Our gripper must bolt to a cobot whose flange has a different hole pattern; design what goes between. Datum: the centre of the gripper's 64 x 35 mm mounting face. The gripper has M5 threads at x ±26, each at the bottom of an 8 H7 seat 2.6 mm deep. The robot's flange is flat and takes two screws through 4 mm holes at y ±21.5. The fitter bolts your part to the gripper first, then reaches the flange screws from the gripper's side. It may take up at most 10 mm of length. It carries a gripper of just under 1 kg and a 1.3 kg payload 154 mm out from the datum, about 3 Nm with the gripper held level, and should bring the gripper back to the same place after removal. One goes with each gripper, 1,000 a year.

The two hole patterns lie across each other, so the outline combines two shapes. A 54 mm disc carries the flange holes with 3.5 mm of edge, and wings of 64 x 34 mm reach the M5 screws. The flange holes fall outside the gripper's 35 mm thickness, which is what lets a key reach them.

The M5 heads face the robot and must not touch its flange. Their counterbores are 5.4 mm deep for 5 mm heads. In an 8 mm plate that leaves 2.6 mm under the heads.

On the gripper's side, two bosses of 7.97 mm diameter and 2.4 mm height fit the 8 H7 seats. They bring the gripper back to its place on the adapter and save loose sleeves.

On the robot, two dowels bring the adapter back to the same place. The M5 heads are shut in against the flange, so the gripper comes off only with the adapter, and two screws in 4 mm holes alone would not place that on the flat flange: M3 screws let it shift 0.5 mm each way and turn 1.3°. The dowels, 3 m6 x 10, are driven into 3 H7 holes, 6 mm deep in the robot's side at x -15 and x 15, both at y -15 so that it cannot go back turned half round.

The dowels stand out 4 mm. Of the designer of the robot's flange I ask a reamed hole for one and a slot along X, 3.6 mm long, for the other, both 3.02 mm wide and 5 mm deep. That leaves about 0.02 mm of play and lets the adapter come off by hand. A flange without them takes the adapter only with the dowels left out, and then the shift and the turn remain.

I mill it from 6061 plate in two set-ups. The corners between disc and wings have a 2.1 mm radius that the cutter leaves. Black anodising finishes it, with the dowel holes plugged so that they keep their size.

The part in FreeCAD (millimetres):

```python
"""Adapter."""

import FreeCAD as App
import Part
from FreeCAD import Vector

WIDTH = 64
EDGE = 0.3
CLEAR = {2: 2.4, 2.5: 2.9, 3: 3.4, 5: 5.5}
COUNTERBORE = {2: 4.3, 2.5: 5, 3: 6, 5: 10}
SLEEVE_D = 8
MOUNT_HOLES = [(-26, 0), (26, 0)]
RUNNING = 0.03
DISC_D, WING_H, WING_CORNER, FLANGE_HOLE_D, FLANGE_HOLES = 54, 34, 2, 4, [(0, -21.5), (0, 21.5)]
ADAPTER_T = 8
ADAPTER_SINK = 5.4
ADAPTER_BOSS = 2.4
DOWEL_D, DOWEL_IN, FLANGE_DOWELS = 3, 6, [(-15, -15), (15, -15)]  # on one side: turned half round, the adapter stands off the flange


def edges_at(shape, z):
    return [e for e in shape.Edges if abs(e.CenterOfMass.z - z) < 1e-4]


def adapter_blank():
    x, y, c = WIDTH / 2, WING_H / 2, WING_CORNER
    points = [
        (x, y - c), (x - c, y), (-x + c, y), (-x, y - c),
        (-x, -y + c), (-x + c, -y), (x - c, -y), (x, -y + c),
    ]
    outline = Part.makePolygon([Vector(px, py, 0) for px, py in points + points[:1]])
    wings = Part.Face(outline).extrude(Vector(0, 0, ADAPTER_T))
    blank = wings.fuse(Part.makeCylinder(DISC_D / 2, ADAPTER_T)).removeSplitter()
    corners = [e for e in edges_at(blank, ADAPTER_T / 2) if abs(e.CenterOfMass.x) < DISC_D / 2]
    return blank.makeFillet(2.1, corners)  # the cutter's radius


adapter = adapter_blank()
adapter = adapter.makeChamfer(EDGE, edges_at(adapter, 0) + edges_at(adapter, ADAPTER_T))

# centring bosses for the gripper's 8 H7 seats
bosses = [
    Part.makeCylinder((SLEEVE_D - RUNNING) / 2, ADAPTER_BOSS, Vector(x, y, -ADAPTER_BOSS))
    for x, y in MOUNT_HOLES
]
adapter = adapter.multiFuse(bosses).removeSplitter()
adapter = adapter.makeChamfer(EDGE, edges_at(adapter, -ADAPTER_BOSS))

holes = []
for x, y in FLANGE_HOLES:
    holes.append(Part.makeCylinder(FLANGE_HOLE_D / 2, ADAPTER_T + 2, Vector(x, y, -1)))
for x, y in MOUNT_HOLES:
    holes.append(Part.makeCylinder(CLEAR[5] / 2, ADAPTER_T + ADAPTER_BOSS + 2, Vector(x, y, -ADAPTER_BOSS - 1)))
    holes.append(Part.makeCylinder(COUNTERBORE[5] / 2, ADAPTER_SINK + 1, Vector(x, y, ADAPTER_T - ADAPTER_SINK)))
for x, y in FLANGE_DOWELS:  # 3 H7 with a lead-in, plugged during anodising
    holes.append(Part.makeCylinder(DOWEL_D / 2, DOWEL_IN, Vector(x, y, ADAPTER_T - DOWEL_IN)))
    holes.append(Part.makeCone(DOWEL_D / 2, DOWEL_D / 2 + EDGE, EDGE, Vector(x, y, ADAPTER_T - EDGE)))
for hole in holes:
    adapter = adapter.cut(hole)

result = adapter.removeSplitter()
Part.show(result)
```
